- This part carries the diffraction grating of a spectrophotometer and turns it through 28 degrees to choose the wavelength.
- Heights are along the axis of rotation, from the top face of the upper bush.
- Bushes: 8 mm bore, from 0 to -8 and from -13.4 to -21.4 mm.
- Grating: glass, 20 x 20 x 6 mm. Its ruled face must lie on the axis, with its centre at +18 mm. Light arrives and leaves in front of it.
- Below the bushes comes a hub with 8 mm bore, from -21.6 to -29.6 mm, with an M4 set screw at -25.6. A 2 mm lever plate lies under it, to -31.6. Hub and lever must always take the same angle to the grating.
- A spring on the lever pulls sideways with 0.12 N/mm x 21 mm = 2.5 N.
- The box's lid is at +34 mm. The box is dark inside, and stray light matters.
- Quantity: 3,000 a year.

If the ruled face stood off the axis, it would shift as it turned. So the 20 mm head is cut away to a flat 6 mm behind the axis, and the 6 mm grating bonded there brings its face onto the axis. The cut also leaves the front open to both beams.

Head and stem are turned from free-cutting steel bar and the flats milled. The part is blackened against stray light.

The head's shoulder rests on the upper bush. A ledge 8 mm above it carries the grating, whose half height of 10 mm puts the centre at 18 mm. A relief 1.5 mm wide and 0.3 mm deep under the shoulder lets it sit flat on the bush.

The stem is 7.97 mm in the 8 mm bores and 31.6 mm long, flush with the lever. A flat at its lower end, parallel to the grating, takes the set screw and so clocks the hub. It is 9 mm long and ends 1.2 mm below the lower bush, so its edges never run in the bearing.

The part in OpenSCAD (millimetres):

```openscad
// Grating shaft.

$fn = 96;

eps = 0.01;

CHAMFER = 0.5;
BEAM_Z = 70;
GRATING_W = 20;
GRATING_T = 6;
BUSH_FLANGE = 2;
GRATING_BOSS = [32.6, 50];
SHAFT_D = 7.97;
FLAT = 2.5;
RELIEF = [1.5, 0.3];
HUB_H = 8;
ARM_T = 2;
ARM_Z = GRATING_BOSS[0] - BUSH_FLANGE - 0.2 - HUB_H - ARM_T;
TABLE_Z = GRATING_BOSS[1] + BUSH_FLANGE;
GRATING_STEM = TABLE_Z - ARM_Z;
GRATING_LEDGE = BEAM_Z - GRATING_W / 2 - TABLE_Z;
STEM_FLAT_L = ARM_T + HUB_H - 1;

r = SHAFT_D / 2;
head = GRATING_W / 2;
top = GRATING_LEDGE + GRATING_W;
wide = RELIEF[0];
deep = RELIEF[1];

// The outline, as radius and z, turned about the z axis.
module turned(outline) {
    rotate_extrude()
        polygon(outline);
}

module shaft() {
    difference() {
        turned([
            [0, -GRATING_STEM],
            [r - CHAMFER, -GRATING_STEM],
            [r, CHAMFER - GRATING_STEM],
            [r, -wide],
            [r - deep, -wide],
            [r - deep, 0],
            [head, 0],
            [head, top],
            [0, top]
        ]);

        // the ruled face lies on the axis
        translate([-GRATING_T, -head - eps, GRATING_LEDGE])
            cube([2 * head, 2 * (head + eps), GRATING_W + eps]);

        // the flat, parallel to the grating, clocks the hub
        translate([-FLAT - r, -r, -GRATING_STEM - eps])
            cube([r, SHAFT_D, STEM_FLAT_L + eps]);
    }
}

shaft();
```
